One sliding piece must lock an indexing table against 27.5 Nm, open a valve and signal "locked". It works radially, stroke 9 mm, at 6 bar. Radii from the table's axis, in the locked position:

- Ring notch: flanks 10 degrees a side, 8 mm wide at radius 38, rim at 42. The tip must push a pawl in to radius 33.5.
- Bronze bush: bore 10, radius 42.5 to 60.
- Cylinder: bore 22. Air inside unlocks, air outside locks.
- Spring, 18 mm across: pushes inward at radius 68.5 with 33 N, 59 N unlocked.
- Valve stem: 4 mm, at radius 61.5, in the cylinder wall. A 45 degree face must press it down over the last 0.9 mm, crossing its axis 8.9 mm from yours.
- Cover: stop at radius 77.5 when unlocked; rod seal for 6 mm at 79 to 81.
- Inductive switch: radius 95 to 103, face 3.5 mm off your axis, range 1.5. It may respond only when locked.

300 a year.

27.5 Nm at 40 mm is 688 N, and the 10 degree taper turns that into 121 N outward. Air on the 22 mm head, less the 6 mm tail, gives 211 N, and the spring adds 33, so the lock holds.

The nose tapers from 6.4 mm to the 9.99 mm rod over 10.1 mm, so the flanks meet taper right out to the ring's rim. It touches the flanks only along lines and slides in bronze. I turn it from 16MnCr5, case-harden it and grind the fits.

The head's front edge has a 2 mm chamfer at 45 degrees, which presses the valve stem. The seal groove starts 3 mm behind that edge, at radius 64.5, so the seal never crosses the stem's hole, which ends at 63.5.

The tail is 6 mm through the rod seal, then necks to 3 mm and ends in a 6 mm disc. Locked, the disc is 0.5 mm from the switch. Unlocked, the neck lies there, 2 mm away and out of range.

CAD program (FreeCAD, mm):

```python
"""Lock piston. z runs outward from its tip, which lies at radius 33.5 from the table's axis when locked."""

import FreeCAD as App
import Part
from FreeCAD import Vector
from math import radians, tan


def steps(z, *rows):
    """Section (d, z) of a stepped round from z upward. A row: d, its end, chamfers at its start and end."""
    points = []
    for d, end, *chamfers in rows:
        a, b = (*chamfers, 0, 0)[:2]
        points += [(d - 2 * a, z), (d, z + a), (d, end - b), (d - 2 * b, end)]
        z = end
    return list(dict.fromkeys((round(d, 6), round(z, 6)) for d, z in points))


NOTCH_W = 8
NOTCH_R = 38
TAPER = tan(radians(10))
LOCK_BORE = 22
LOCK_TIP = 33.5
ROD_D = 10
TAIL_D = 6
LOCK_HEAD, LOCK_SEAL, LOCK_BACK, LOCK_L, LOCK_CAM = 28, 32.25, 35, 68.5, 2
PLUNGER_D, HEAD_D = ROD_D - 0.01, LOCK_BORE - 0.15  # the guide bush is honed to suit
TAIL_NECK = (3, 51.5, 65)  # beyond it the tail's end is the switch's target
NOSE_D = NOTCH_W - 2 * TAPER * (NOTCH_R - LOCK_TIP)
NOSE_L = (PLUNGER_D - NOSE_D) / 2 / TAPER
LOCK_OUT = [(NOSE_D, 0), *steps(NOSE_L, (PLUNGER_D, LOCK_HEAD), (HEAD_D, LOCK_BACK, LOCK_CAM, 0.3),
                                (TAIL_D, TAIL_NECK[1], 0, 1.5), TAIL_NECK[::2], (TAIL_D, LOCK_L, 0, 0.5))]
LOCK_GROOVES = [(18.6, LOCK_SEAL - 1.25, 2.5)]


def turn(outside, grooves=()):
    """Revolves a section about z and cuts its grooves (d, z, width)."""
    section = [(0, outside[0][1]), *outside, (0, outside[-1][1])]
    points = [Vector(d / 2, 0, z) for d, z in section]
    face = Part.Face(Part.makePolygon(points + points[:1]))
    shape = face.revolve(Vector(0, 0, 0), Vector(0, 0, 1), 360)
    for d, z, width in grooves:
        ring = Part.makeCylinder(d / 2 + 5, width, Vector(0, 0, z))
        ring = ring.cut(Part.makeCylinder(d / 2, width, Vector(0, 0, z)))
        shape = shape.cut(ring)
    return shape


result = turn(LOCK_OUT, grooves=LOCK_GROOVES)
Part.show(result)
```
